- Guides the 5 mm steel rope of a hand-guided balancer round corners. The same wheel serves four places at the jib's elbow and one at its tip.
- Datum: the rope's plane, which is also the middle of the bearing.
- Bearing: 6201, Ø32 outside, 10 mm wide, on a 12 mm axle.
- At the elbow two wheels stand side by side with axes 125 mm apart, and the rope runs between them. It must not slip out through the gap.
- At the tip the wheel runs in a slot 22 mm wide.
- Rope pull 1,530 N. At the tip it turns through 90°, so the wheel carries 2.2 kN. If the hook snags, these become 2,670 N and 3.8 kN.
- The rope's centreline should bend no tighter than 20 times its diameter across.
- Rope speed about 0.4 m/s; indoors, light grease.
- 750 a year.

Two wheels on axes 125 mm apart limit the diameter. At 122 mm, 3 mm stays between the rims, less than the rope's 5 mm, so the rope cannot escape. The pitch diameter is 114 mm, nearly 23 times the rope's.

The groove is 6 mm wide with a round bottom and 6.5 mm deep, so the whole rope lies below the rim. The rope presses on it with about 1,530 N / (57 × 5 mm²) = 5.4 MPa, or 9.4 when the hook snags. Acetal stands that, is kind to the wires and keeps the wheel light.

The wheel is turned, bored and grooved in one chucking, so groove and bearing seat run true. The seat is 0.12 mm under size, since plastic needs more press than metal. The bearing stands against a 4 mm shoulder, and a circlip groove holds the other side. A width of 18 mm leaves 2 mm on each side in the tip's slot.

The model, in FreeCAD:

```python
"""Sheave."""

import FreeCAD as App
import Part
from FreeCAD import Vector

ROPE_D = 5
LEAD, TIGHT = 0.5, 0.02  # lead-in chamfer of seats and shaft ends; a hole that takes a press fit is so much under size
SHEAVE_D = 122
SHEAVE_T = 18
SHEAVE_PITCH_D = 114
GROOVE_D = 6

half, groove = SHEAVE_T / 2, (SHEAVE_PITCH_D - ROPE_D + GROOVE_D) / 2
outer, seat, bore = SHEAVE_D / 2, (32 - 6 * TIGHT) / 2, 27 / 2

# Half section as (radius, z), with a lead-in on each outer corner
section = [
    (groove, GROOVE_D / 2),
    (outer, GROOVE_D / 2),
    (outer, half - LEAD),
    (outer - LEAD, half),
    (bore + LEAD, half),
    (bore, half - LEAD),
    (bore, 5 + LEAD),
    (bore + LEAD, 5),
    (seat, 5),  # 6201 and its circlip
    (seat, -5),
    (33.7 / 2, -5),
    (33.7 / 2, -6.3),
    (seat, -6.3),
    (seat, -half + LEAD),
    (seat + LEAD, -half),
    (outer - LEAD, -half),
    (outer, -half + LEAD),
    (outer, -GROOVE_D / 2),
    (groove, -GROOVE_D / 2),
]
points = [Vector(r, 0, z) for r, z in section]
outline = Part.makePolygon(points)
rope_seat = Part.Arc(points[-1], Vector(groove - GROOVE_D / 2, 0, 0), points[0]).toShape()
face = Part.Face(Part.Wire(outline.Edges + [rope_seat]))
sheave = face.revolve(Vector(0, 0, 0), Vector(0, 0, 1), 360)

result = sheave
Part.show(result)
```
